Between two lengthwise walls in the nose of a mobile robot, a cross member must tie walls and floor together and carry a sensor bracket. The walls' inner faces are 156 mm to each side of the centre line. The floor is a 5 mm steel plate whose top is 30 above the ground, and it may be pierced. The bracket, about 1 kg with its devices, bolts to the front face with two M5 screws, 25 to each side and 100 above the ground. One camera cable of 4 mm crosses from back to front at 78 left and 82 up, and mustn't chafe. Other cables pass overhead from 130 up. Indoors, 500 a year.

A flat plate across the full 312 mm braces both walls and the floor at once. It is 5 mm S235, laser cut, welded in and powder coated with the frame.

It stands 90 high, from the floor to 120 above the ground. That leaves 20 mm over the bracket's screws and 10 under the cables.

Two tabs, 20 long, drop into slots in the floor and hold it in place for welding. They sit at 120 right and 90 left, so the plate can't go in back to front and put the cable hole on the wrong side.

The sheet is thick enough to tap M5 directly, six turns at 0.8 pitch, so no nuts are needed behind it. The cable's hole is 20 mm, for a rubber grommet.

The part in CadQuery (millimetres):

```python
"""Front bulkhead, drawn flat: x runs left from the robot's centre line, y up from the ground, and z forward from the plate's back face."""

import cadquery as cq

GROUND_GAP = 25
FLOOR_T = 5
THIN = 5
FLOOR_Z = GROUND_GAP + FLOOR_T
TAB_L = 20
BAY_Y = 156
FRONT_BULKHEAD_TOP = 120
BULKHEAD_TABS = (-120, 90)
NOSE_SCREW_Z = 100
GROMMET, GROMMET_D = (78, 82), 20  # left of the centre line and above the ground; diameter


def holes(plate, places, d):
    """Round holes through the plate."""
    return plate.cut(cq.Workplane("XY").pushPoints(places).circle(d / 2).extrude(THIN))


def tabs(places, z=GROUND_GAP, high=FLOOR_T):
    """Along the edge of the upright."""
    return (
        cq.Workplane("XY")
        .pushPoints([(at, z + high / 2) for at in places])
        .rect(TAB_L, high)
        .extrude(THIN)
    )


def upright(start, end, top):
    return (
        cq.Workplane("XY")
        .polyline([(start, FLOOR_Z), (end, FLOOR_Z), (end, top), (start, top)])
        .close()
        .extrude(THIN)
    )


part = upright(-BAY_Y, BAY_Y, FRONT_BULKHEAD_TOP).union(tabs(BULKHEAD_TABS))
part = holes(part, [(y, NOSE_SCREW_Z) for y in (25, -25)], 5)
part = holes(part, [GROMMET], GROMMET_D)

result = part
```
